Between a 56 mm square stator and its encoder housing, 32 mm behind, we need the cap that centres the rear bearing; 1,000 a year. Datum: shaft axis and stator face, seen from the front. The stator bore is 37.2; windings and a board fill the ring between 38.2 and 50 across, to 8.5 deep. A 608 bearing, 22 × 7, starts 2 deep, with a 0.8 spring gap behind it. Behind the bearing the shaft, 7.5 mm thick there, runs on through the cap to the encoder. Four M3 tie screws enter at (14.5, 24), repeated by quarter turns. Keys for other screws pass straight through on a 45 square. Four leads pass rearward near radius 21.5, within 17° of the 135° direction. On top, 20.5 back, sits a D-sub with a 19 × 10.4 body and M3 posts 25 apart. The encoder housing, 50.1 inside, takes M2.5 at (24, 15.5), repeated by quarter turns; its 48 mm board rests 33.5 back on two M2.5 points 40 apart, level with the shaft.

The rotor's air gap depends on the bearing being true to the stator bore. A 37.16 mm boss therefore reaches 1.5 mm into that bore, and is cut in the same set-up as the 22 mm bearing seat inside it. The cap is milled from 6061-T6 bar and painted on the outside only: the boss has just 0.02 mm a side in the stator bore, so boss and bearing seat stay bare.

Round the boss, a ring-shaped room of 50.4 mm outside diameter and 11 mm depth clears windings and board. A 3 mm web closes it, with a curved slot 5 mm wide for the four leads. Behind the web a 46 mm room holds the leads and the tails of the D-sub's contacts; its window, 19.8 × 11, takes the D-sub's body.

Two posts rise through this room to carry the encoder board. A 50 mm lip, 1.5 high, centres the encoder housing. The corners are cut to a 72 mm circle, which still leaves metal round the 6 mm holes for the keys.

The model, in CadQuery:

```python
"""Motor rear cap."""

import math
import cadquery as cq

PITCH = {2.5: 0.45, 3: 0.5, 4: 0.7, 5: 0.8, 6: 1, 8: 1.25}
TAP_DRILL = {2.5: 2.05, 3: 2.5, 4: 3.3, 5: 4.2, 6: 5, 8: 6.8}
EDGE, LEAD = 0.5, 0.3  # bevel at the mouth of the bearing seat; bevels of boss and lip
SLIP = 0.04
DEPTH = 50
ROOM_R = 5.5
COVER_T = 15
COVER_X = -DEPTH - COVER_T


def polar(r, angle):
    return r * math.cos(math.radians(angle)), r * math.sin(math.radians(angle))


FRAME = 56
FRONT_CAP_L = 13
STACK_L = 34
REAR_CAP_L = 32
STACK_X = COVER_X - FRONT_CAP_L
REAR_CAP_X = STACK_X - STACK_L
REAR_CORNER_D = 72
MOTOR_SCREW_SQUARE = 45
KEY_HOLE_D = 6  # a straight key reaches the motor's mounting screws through the corners of rear cap and encoder housing
TIE_AT = (14.5, 24)
TIE_DEPTH = 7.5
HOOD_SCREW_AT = (24, 15.5)
HOOD_SCREW_DEPTH = 5.5
MID = (8, 22, 7)  # bearing 608
ROTOR_D = 37
AIR_GAP = 0.1
STATOR_BORE = ROTOR_D + 2 * AIR_GAP
CAP_ROOM_D = 50.4
CAP_BOSS_H = 1.5
REAR_ROOM = 11
SHAFT_HOLE_D = 19.5
WAVE_GAP = 0.8
REAR_BEARING_X = REAR_CAP_X - 2
REAR_WEB, PLUG_ROOM_D, HOOD_LIP_D, HOOD_LIP_H = 3, 46, 50, 1.5
LEAD_SLOT_R, LEAD_SLOT_W, LEAD_SLOT_SPAN, LEAD_WAY = 21.3, 5, 36, 135
POST_SPAN = 40
POST_D = 7
POST_DEPTH = 5.5
DSUB_X = -132.5
DSUB_POSTS = 25
DSUB_WINDOW = (19.8, 11)
DSUB_POST_DEPTH = 5.5
DSUB_TAIL = 9


def pinwheel(x, y):
    return [(x, y), (-y, x), (-x, -y), (y, -x)]


TIE_SCREWS, HOOD_SCREWS = pinwheel(*TIE_AT), pinwheel(*HOOD_SCREW_AT)
BOARD_POSTS = [(POST_SPAN / 2, 0), (-POST_SPAN / 2, 0)]


def level(z):
    return cq.Workplane("XY", origin=(0, 0, z))


def tap_drill_depth(m, depth):
    return depth + math.copysign(2.5 * PITCH[m], depth)


def tapped(plane, places, m, depth):
    """Blind tapped holes: the thread, and the core hole that runs on under it."""
    thread = plane.pushPoints(places).circle(m / 2).extrude(depth)
    core = plane.pushPoints(places).circle(TAP_DRILL[m] / 2).extrude(tap_drill_depth(m, depth))
    return thread.union(core)


CAP_BOSS_D = STATOR_BORE - SLIP


def plug_room():
    """The room behind the rear cap's web, with two posts for the encoder board."""
    return (
        cq.Sketch()
        .circle(PLUG_ROOM_D / 2)
        .push(BOARD_POSTS)
        .circle(POST_D / 2, mode="s")
        .reset()
        .vertices(">X or <X")
        .fillet(ROOM_R)
        .reset()
    )


def lead_slot(plane):
    inner, outer = LEAD_SLOT_R - LEAD_SLOT_W / 2, LEAD_SLOT_R + LEAD_SLOT_W / 2
    start, end = LEAD_WAY - LEAD_SLOT_SPAN / 2, LEAD_WAY + LEAD_SLOT_SPAN / 2
    return (
        plane.moveTo(*polar(inner, start))
        .threePointArc(polar(inner, LEAD_WAY), polar(inner, end))
        .tangentArcPoint(polar(outer, end), relative=False)
        .threePointArc(polar(outer, LEAD_WAY), polar(outer, start))
        .tangentArcPoint(polar(inner, start), relative=False)
        .close()
    )


REAR_SEAT_DEPTH = CAP_BOSS_H + REAR_CAP_X - REAR_BEARING_X + MID[2] + WAVE_GAP
DSUB_Z = DSUB_X - REAR_CAP_X

# The motor's top face, seen from above: extrusions go down into the cap
top = cq.Workplane("XZ", origin=(0, FRAME / 2, DSUB_Z))

hood_lip = (
    level(HOOD_LIP_H - REAR_CAP_L)
    .circle(HOOD_LIP_D / 2)
    .extrude(-2 * HOOD_LIP_H)
    .edges("<Z")
    .chamfer(LEAD)
)

# Boss with the bearing seat
boss = (
    level(CAP_BOSS_H)
    .circle(CAP_BOSS_D / 2)
    .extrude(-(REAR_ROOM + CAP_BOSS_H + 1))
    .edges(">Z")
    .chamfer(LEAD)
    .faces(">Z")
    .workplane()
    .hole(MID[1], REAR_SEAT_DEPTH)
    .faces(">Z")
    .edges(cq.selectors.RadiusNthSelector(0))
    .chamfer(EDGE)
)

window = top.rect(*DSUB_WINDOW).extrude(DSUB_TAIL).edges("|Y").fillet(2.7)

result = (
    level(0)
    .rect(FRAME, FRAME)
    .extrude(-REAR_CAP_L)
    .intersect(level(0).circle(REAR_CORNER_D / 2).extrude(-REAR_CAP_L))
    .union(hood_lip)
    .cut(level(0).circle(CAP_ROOM_D / 2).extrude(-REAR_ROOM))
    .union(boss)
    .cut(level(0).circle(SHAFT_HOLE_D / 2).extrude(-REAR_CAP_L))
    .cut(level(-REAR_ROOM - REAR_WEB).placeSketch(plug_room()).extrude(-REAR_CAP_L))
    .cut(lead_slot(level(-REAR_ROOM)).extrude(-REAR_WEB - EDGE))
    .cut(tapped(level(0), TIE_SCREWS, 3, -TIE_DEPTH))
    .cut(
        level(0)
        .rarray(MOTOR_SCREW_SQUARE, MOTOR_SCREW_SQUARE, 2, 2)
        .circle(KEY_HOLE_D / 2)
        .extrude(-REAR_CAP_L)
    )
    .cut(tapped(level(-REAR_CAP_L), HOOD_SCREWS, 2.5, HOOD_SCREW_DEPTH))
    .cut(tapped(level(-REAR_CAP_L - HOOD_LIP_H), BOARD_POSTS, 2.5, POST_DEPTH))
    .cut(window)
    .cut(tapped(top, [(DSUB_POSTS / 2, 0), (-DSUB_POSTS / 2, 0)], 3, DSUB_POST_DEPTH))
)
```
